- When eight needles rise out of capped vials, the septa grip them. This part holds the vials down.
- Datum: the middle of the needle row. Needles are 25.4 mm apart.
- Each needle is a 1.6 mm tube with a 1 mm vent tube beside it. At full depth its 4 mm stem comes down level with this part.
- Above lies a flat beam with a 12 mm hole over each needle, and M3 threads at x ±102.
- Round it is a window of 218 × 20 mm in a 2.28 mm sheet that lies against the beam.
- Rims of tall tubes pass 8 mm below the beam.
- Vials are 12 or 15 mm across; allow 10 N on each.
- Drips of dilute acid; must come off for cleaning. 200 a year.

A flat pierced plate does this job if it lies against the beam. The vials then push it upward onto solid metal, and it spans only the beam's 12 mm holes, so 10 N a vial hardly bends it.

The eight holes are 6 mm. That leaves 1 mm round the 4 mm stem at full depth, while even a 12 mm vial can't enter. The plate is 216 × 18 mm, 1 mm smaller than its window on every side, and 3.04 mm thick. It stands 0.8 mm below the surrounding sheet, so vials touch it first, and tall tubes still pass about 5 mm beneath.

The plate is laser-cut from 316L stainless steel, which needs no tool and no bends and stands the drips of dilute acid. Bare aluminium doesn't: they pit it, and its salts can fall into the vials. In steel the plate weighs 88 g, about 60 g more than in aluminium. Two M3 screws of A4 stainless steel hold it from below, in countersinks, so no head catches a tube's rim. Taking them out frees the plate for cleaning. If the beam is aluminium, acid left between the two would eat it faster beside stainless steel, so the beam's face is rinsed and dried at each cleaning too.

The part in build123d (millimetres):

```python
"""Stripper."""

from build123d import *

clear = {3: 3.4, 4: 4.5, 5: 5.5}
channels = 8
needle_pitch = 25.4
stripper_hole = 6
stripper_size = (216, 18, 3.04)  # 316L stainless steel; drips of dilute acid would pit aluminium
stripper_screw_x, stripper_sink = 102, 6.9

length, width, thickness = stripper_size
with BuildPart() as stripper:
    with BuildSketch():
        RectangleRounded(length, width, 3)
        with GridLocations(needle_pitch, 0, channels, 1):
            Circle(stripper_hole / 2, mode=Mode.SUBTRACT)
    extrude(amount=thickness)
    with Locations(Rot(180, 0, 0)), GridLocations(2 * stripper_screw_x, 0, 2, 1):
        CounterSinkHole(clear[3] / 2, stripper_sink / 2, counter_sink_angle=90)

result = stripper.part
```
